Cutters that go right through a workpiece need something to run into that isn't the machine's table. Design that sacrificial layer for a router which cuts 1220 x 2440 boards. The user skims it flat now and then, and replaces it himself.

It lies on a flat table with seven T-slot tracks running lengthwise, at 0, ±220, ±440 and ±660 from the centre line. Each slot has a 10 mm mouth with 4 mm lips, is 18 wide below and has its floor 13 under the table's top. M6 slot nuts, 6 thick, and M8 hammer-head clamp bolts fit these slots. Clamping must stay possible all over the table.

Up to 800 kg of boards may lie on it. No metal may come within the cutters' normal reach, also after several skims. 120 a year for new machines.

Since users replace it themselves, the layer is a standard 1220 x 2440 sheet of 18 mm MDF. It cuts cleanly, planes flat and can be bought anywhere. It needs only drilling.

At 1220 mm wide it leaves the two outer tracks open for clamps. The other five are covered, so thirty 20 mm holes lie over them, six to a track at 400 mm. A hammer-head bolt drops through and turns in the slot. Between the holes there is no clamping, which I accept to keep the surface nearly whole.

Nine M6 x 25 countersunk screws hold the sheet, over the middle track and those at ±440, into slot nuts. Their heads sit 5.3 mm below the surface, which leaves room for several skims. From there a screw reaches 12.3 mm below the sheet: through the 4 mm lips and the 6 mm nut, and 0.7 mm short of the slot's floor.

The table supports the sheet everywhere but over its narrow slots, so 800 kg is only 8000 N / (1220 x 2440) = 0.003 N/mm².

The part in CadQuery (millimetres):

```python
"""Spoilboard."""

import cadquery as cq

CLEARANCE = {3: 3.4, 4: 4.5, 5: 5.5, 6: 6.6, 8: 9, 10: 11}

TRACK_PITCH = 220
TRACK_COUNT = 7
SPOIL = (1220, 2440, 18)
SPOIL_FIX, SPOIL_SINK = 6, 5.3  # heads sunk below the cutter's reach
CLAMP_HOLE = 20  # clamp bolts drop through into the covered tracks

rim = 1.12 * SPOIL_FIX + SPOIL_SINK

result = (
    cq.Workplane("XY")
    .box(*SPOIL, centered=(True, True, False))
    .faces(">Z")
    .workplane(origin=(0, 0, SPOIL[2]))
    .rarray(2 * TRACK_PITCH, 1120, 3, 3)
    .cskHole(CLEARANCE[SPOIL_FIX], 2 * rim, 90)
    .faces(">Z")
    .workplane(origin=(0, 0, SPOIL[2]))
    .rarray(TRACK_PITCH, 400, TRACK_COUNT - 2, 6)
    .hole(CLAMP_HOLE)
)
```
